- Gives a slipping steel brake disc its lower friction face, and passes the clamping force into a ball bearing.
- Datum: the bearing's end face, z = 0, on the axis of a 25 mm shaft.
- The bearing's inner ring turns with the shaft and ends at 28.8 mm diameter. The outer ring starts at 29.3 mm and stands still.
- The brake disc's underside lies at z = 2.5; its bore is 25.1 mm.
- A fixed shield surrounds the place with a 33 mm hole.
- A spring clamps the stack with 400 N. When the brake catches, the disc slips against this face; friction paste is on it, no oil.
- 3,000 a year, six in each machine.

The force has to enter the inner ring only, yet the friction face should be wider than that ring. Hence a stepped washer. Its foot is 27.6 mm across and 0.6 mm high, so it stays inside the 28.8 mm ring and lifts the rest clear of the outer one. Above that it widens to 32 mm, with 0.5 mm of air to the shield. The total height is 2.5 mm, as the disc requires.

Bronze runs against the steel disc without seizing. On the face, 400 N over 309 mm² is 1.3 MPa; the foot bears under 5 MPa. The bore of 25.1 mm slides over the shaft, so the spring's force isn't lost on the way. All of it is round, so it is turned from bronze tube.

The model, in FreeCAD:

```python
"""Large brake washer."""

import FreeCAD as App
import Part
from FreeCAD import Vector

bearing_w = 7
journal_d = 25
lip_d = 33
seat_z = 84
shield_t = 7
SHIELD_SPIGOT = 2
STAR_LIFT = 0.5
rear_z = seat_z - SHIELD_SPIGOT
shield_z = seat_z + shield_t
star_z = shield_z + STAR_LIFT


def half_section(corners):
    """The sketch of a turned shape, from (radius, height) corners."""
    points = [Vector(r, 0, z) for r, z in corners]
    return Part.Face(Part.makePolygon(points + points[:1]))


def brake_washer_section():
    """Bears on the bearing's inner ring only, and gives the brake disc (the star, in the program's names) its friction face."""
    bore, foot, face, h = journal_d / 2 + 0.05, journal_d / 2 + 1.3, lip_d / 2 - 0.5, star_z - rear_z - bearing_w
    return [(bore, 0), (foot, 0), (foot, 0.6), (face, 0.6), (face, h), (bore, h)]


corners = brake_washer_section()

result = half_section(corners).revolve(Vector(0, 0, 0), Vector(0, 0, 1), 360)
Part.show(result)
```
